Each side of a tow tractor's driven rear axle is guided by one of these arms, 200 a year. The arm swings 3.6 degrees up and down on a 25 mm cross pin between frame faces 68 mm apart. It turns on two flanged bushes, each 38 mm outside and 30 mm long including a 3.5 mm flange. All other positions are behind the pin, on a seat 25 mm above its centre. The axle's pad is centred at 185 mm and has four M12 screws, 32 mm apart across and 104 mm along, with two 8 mm dowels on the arm's centreline, also 104 mm apart. A coil spring's seat, held by one M10 screw, stands at 340 mm. The axle pushes up with 2600 N at rest and 4800 N at full upward travel. The arm is exposed to spray.

Everything that bolts to this arm lies on one flat face, so a straight bar will do. I saw it from bright drawn 60 × 50 mm S355 bar, 410 mm long. The mill bores the pivot and breaks the long edges; the top is then drilled and tapped, and the two dowel holes are reamed for a press fit. A welded arm would need more work and would have to be machined after welding. Black paint keeps the spray off the steel; the bore, the holes and the face under the axle's pad are masked.

The 60 mm width and two bush flanges make 67 mm, which leaves 0.5 mm at each frame face. Hot-rolled bar may be 1 mm wider and would use up both gaps, so the bar is drawn. The 50 mm height leaves 6 mm of steel above and below the 38 mm bore.

At full travel, 4800 N at 185 mm makes the spring carry 2610 N and bends the arm by 405 N m, or 16 MPa in the full section. At the screw holes it is about 22 MPa. The interfaces set the section, not strength. The M12 threads are 24 mm deep, the M10 thread 16 mm.

The part in FreeCAD (millimetres):

```python
"""Trailing link."""

import FreeCAD as App
import Part
from FreeCAD import Vector

WHEELBASE = 980
EDGE_BREAK = 0.2  # open edges of what is too large to tumble: brushed by hand before coating, unless the mill cuts them
LINK_PIVOT = (795, 125)
LINK = (60, 50)
LINK_ENDS = (30, 380)
PAD_SCREWS = (32, 104)
LINK_BUSH = (38, 30)
DOWEL = (8, 24)
SPRING_Y = 1135
PITCH = {3: 0.5, 4: 0.7, 5: 0.8, 6: 1, 8: 1.25, 10: 1.5, 12: 1.75, 16: 2}
LEFT = Vector(1, 0, 0)
UP = Vector(0, 0, 1)


def grid(place, wide, high):
    """Four places on a rectangle, or two if one side is 0."""
    return [place + Vector(u * wide / 2, v * high / 2, 0)
            for v in ((1, -1) if high else (0,))
            for u in ((1, -1) if wide else (0,))]


PAD_AT = Vector(0, WHEELBASE - LINK_PIVOT[0], LINK[1] / 2)
DOWEL_AT = grid(PAD_AT, 0, PAD_SCREWS[1])
PAD_SCREW_AT = grid(PAD_AT, *PAD_SCREWS)
LINK_SEAT_AT = Vector(0, SPRING_Y - LINK_PIVOT[0], LINK[1] / 2)


def drill(shape, places, d, reach, way=UP):
    """Plain holes that run `reach` to both sides of each place."""
    for place in places:
        shape = shape.cut(Part.makeCylinder(d / 2, 2 * reach, place - way * reach, way))
    return shape


def tap(shape, places, d, depth):
    """Blind threads, with three pitches of core hole and the drill's point below."""
    core, run_on = (d - PITCH[d]) / 2, depth + 3 * PITCH[d]
    for place in places:
        thread = Part.makeCylinder(d / 2, depth, place - UP * depth)
        hole = Part.makeCylinder(core, run_on, place - UP * run_on)
        point = Part.makeCone(0, core, 0.6 * core, place - UP * (run_on + 0.6 * core))
        shape = shape.cut(thread.multiFuse([hole, point]))
    return shape


link = Part.makeBox(LINK[0], sum(LINK_ENDS), LINK[1], Vector(-LINK[0] / 2, -LINK_ENDS[0], -LINK[1] / 2))
link = link.makeChamfer(EDGE_BREAK, link.Edges)
link = drill(link, [Vector(0, 0, 0)], LINK_BUSH[0], LINK[0], LEFT)
link = link.makeChamfer(0.5, [e for e in link.Edges if isinstance(e.Curve, Part.Circle)])
link = tap(link, PAD_SCREW_AT, 12, 24)
link = tap(link, [LINK_SEAT_AT], 10, 16)
link = drill(link, DOWEL_AT, DOWEL[0], LINK[1])

result = link
Part.show(result)
```
